Two of the four rotors on a 22 g toy quadcopter turn anticlockwise seen from above, and this part is their propeller: it lifts 5.5 g in hover at about 20,000 rpm, and a motor running free could reach 50,000 rpm. Measured up from the motor's top face on the rotor axis, a plain 0.8 mm shaft ends at 4.5 mm, a fixed bearing nose 2.2 mm in diameter ends at 0.5 mm, struts lie below -0.9 mm, and the surrounding duct has a bore radius of 15.8 mm at -3.4 mm, widening to 15.9 mm at 1.4 mm and flaring above. It must carry the motor's 1.2 mN m stall torque yet pull off by hand well before the motor leaves its seat at 45 N, survive knocks, and have no wall under 0.6 mm except at tapering edges; 400,000 are needed a year.

Knocks and a tight push fit call for a tough plastic, so the propeller is injection moulded in nylon 6.

Four blades reach 15.25 mm radius, about 0.6 mm from the duct. Their angle falls from about 34° at 5.5 mm radius to 22° at 12.5 mm, because the outer blade moves faster. They are about 0.7 mm thick, just above the wall limit, and thin to a 0.2 mm edge where the mould parts. At 50,000 rpm the tip runs at 80 m/s, and the root stress is about 1,140 x 80² / 2 = 3.6 MPa, which is small.

Three flats grip the shaft 0.04 mm tight and hold an estimated 13 N, well under 45 N. In torque that is 13 N x 0.4 mm = 5.2 mN m, four times the stall. The bore ends on the shaft's tip, which keeps the hub 0.5 mm off the motor's face. The hub is hollow, with a 0.75 mm wall around a slim boss.

CAD program (FreeCAD, mm):

```python
"""Propeller CCW. The hub's foot is on z = 0, 0.5 mm above the motor's top face; MOTOR_FACE and HUB_Z are heights above the ground under the standing craft."""

import math
import FreeCAD as App
import Part
from FreeCAD import Vector

DRAFT = 0.6  # degrees, on the hub's skirt and boss; the bore is straight
MOTOR_FACE = 18.4
SHAFT_D = 0.8
SHAFT_OUT = 4.5
PROP_R, BLADES, TIP_ROUND = 15.25, 4, 1.1
HUB_Z, HUB_R, HUB_H, DOME_H, HUB_WALL = 18.9, 3.4, 6.8, 2.9, 0.75
HUB_BOSS_D, HUB_BOSS_UP, HUB_VENT = 2.2, 0.3, 0.5  # boss in the hollow hub
HUB_BORE, HUB_PRESS, HUB_LEAD = 0.86, 0.04, 0.9  # three flats in the bore hold the shaft with some 13 N, so that the motor stays in its sleeve
HUB_STOP = MOTOR_FACE + SHAFT_OUT - HUB_Z  # the bore's end stops on the shaft's tip, and keeps the hub off the can
BLADE_EDGE = 0.2  # land at both edges, where the mould parts
FOIL = [(0, 0, 0), (0, 0, 1), (0.3, 1.3, 1.1), (0.9, 1, 1.3), (1, 0, 0)]  # control points of the aerofoil: shares of chord, camber and thickness; full enough for the melt to fill it
BLADE_ROWS = [(2, (2, 3.6), (-0.7, 0.8), 0.3, 0.8), (5.5, (3.6, 4), (-1.6, 0.5), 0.5, 0.75), (9, (3.5, 3.2), (-1.9, 0.4), 0.5, 0.7),
              (12.5, (2.7, 2.4), (-2, 0.5), 0.4, 0.7), (16, (1.6, 1.9), (-1.9, 0.8), 0.3, 0.7)]
UP = Vector(0, 0, 1)


def lean(height, angle=DRAFT):
    return height * math.tan(math.radians(angle))


def bezier(points):
    curve = Part.BezierCurve()
    curve.setPoles(points)
    return curve.toShape()


def blade_section(radius, lead, trail, camber, thick):
    """A cambered aerofoil: round at the nose, and thinning to the trailing edge."""
    (ya, za), (yb, zb) = lead, trail
    swell = thick * math.hypot(1, (za - zb) / (ya - yb)) - BLADE_EDGE
    upper, lower = ([Vector(radius, ya + (yb - ya) * s, za + (zb - za) * s + camber * c + side * (BLADE_EDGE + swell * t) / 2) for s, c, t in FOIL] for side in (1, -1))
    return Part.Wire([
        bezier(upper),
        Part.LineSegment(upper[-1], lower[-1]).toShape(),
        bezier(lower[::-1]),
        Part.LineSegment(lower[0], upper[0]).toShape(),
    ])


def revolve_profile(points, curve):
    """Turn the profile of a polyline and its closing curve around the z axis."""
    wire = Part.Wire(Part.makePolygon(points).Edges + [curve.toShape()])
    return Part.Face(wire).revolve(Vector(), UP, 360)


def hub_room():
    """The hollow between the hub's skirt and its boss."""
    r, wall_top = HUB_R - HUB_WALL, HUB_H - DOME_H
    boss_top = Vector(HUB_BOSS_D / 2 + lean(HUB_H), 0, HUB_H - HUB_WALL - 0.3)
    skirt_top = Vector(r - lean(wall_top), 0, wall_top)
    chord = boss_top - skirt_top
    sagitta = r - math.sqrt(r**2 - (chord.Length / 2) ** 2)
    middle = (skirt_top + boss_top) * 0.5 + Vector(chord.z, 0, -chord.x) * (sagitta / chord.Length)
    points = [boss_top, Vector(HUB_BOSS_D / 2, 0, HUB_BOSS_UP), Vector(0, 0, HUB_BOSS_UP), Vector(0, 0, 0), Vector(r, 0, 0), skirt_top]
    return revolve_profile(points, Part.Arc(skirt_top, middle, boss_top))


def make_blade():
    blade = Part.makeLoft([blade_section(*row) for row in BLADE_ROWS], True, False, False, 8)
    # the tip follows the duct, and its corners are rounded
    (r0, (lead0, _), (trail0, _), *_), (r1, (lead1, _), (trail1, _), *_) = BLADE_ROWS[-2:]
    over = 0.15
    points = [(0, -5), (r0 - 2, -5), (r0, trail0 - over), (r1, trail1 - over), (r1, lead1 + over), (r0, lead0 + 2 * over), (r0 - 2, 5), (0, 5), (0, -5)]
    outline = Part.Face(Part.makePolygon([Vector(x, y, 0) for x, y in points])).extrude(UP * HUB_H)
    outline = outline.common(Part.makeCylinder(PROP_R, HUB_H)).removeSplitter()
    corners = [e for e in outline.Edges if abs(math.hypot(e.CenterOfMass.x, e.CenterOfMass.y) - PROP_R) < 0.01 and abs(e.CenterOfMass.y) > 1]
    return blade.common(outline.makeFillet(TIP_ROUND, corners))


def make_propeller_ccw():
    wall_top = HUB_H - DOME_H
    r = HUB_R - lean(wall_top)
    top, shoulder = Vector(0, 0, HUB_H), Vector(r, 0, wall_top)
    dome = Part.Ellipse(shoulder, top, Vector(0, 0, wall_top))
    hub = revolve_profile([top, Vector(0, 0, 0), Vector(HUB_R, 0, 0), shoulder], Part.Arc(dome, 0, math.pi / 2))

    blade = make_blade()
    propeller = hub.multiFuse([blade.rotated(Vector(), UP, i * 360 / BLADES) for i in range(BLADES)]).removeSplitter()
    propeller = propeller.cut(hub_room()).removeSplitter()

    grip = (SHAFT_D - HUB_PRESS) / 2
    corner = grip / math.cos(math.pi / 3)
    triangle = [Vector(corner * math.cos(a), corner * math.sin(a), 0) for a in (0, 2 * math.pi / 3, 4 * math.pi / 3)]
    flats = Part.Face(Part.makePolygon(triangle + triangle[:1])).extrude(UP * HUB_STOP)
    bore = Part.makeCylinder(HUB_BORE / 2, HUB_STOP).common(flats).removeSplitter()
    propeller = propeller.cut(bore)
    propeller = propeller.cut(Part.makeCone(SHAFT_D / 2 + 0.2, grip - 0.02, HUB_LEAD, Vector(0, 0, HUB_BOSS_UP)))  # lead-in
    propeller = propeller.cut(Part.makeCylinder(HUB_VENT / 2, HUB_H + 1))
    return propeller.removeSplitter()


result = make_propeller_ccw()
Part.show(result)
```
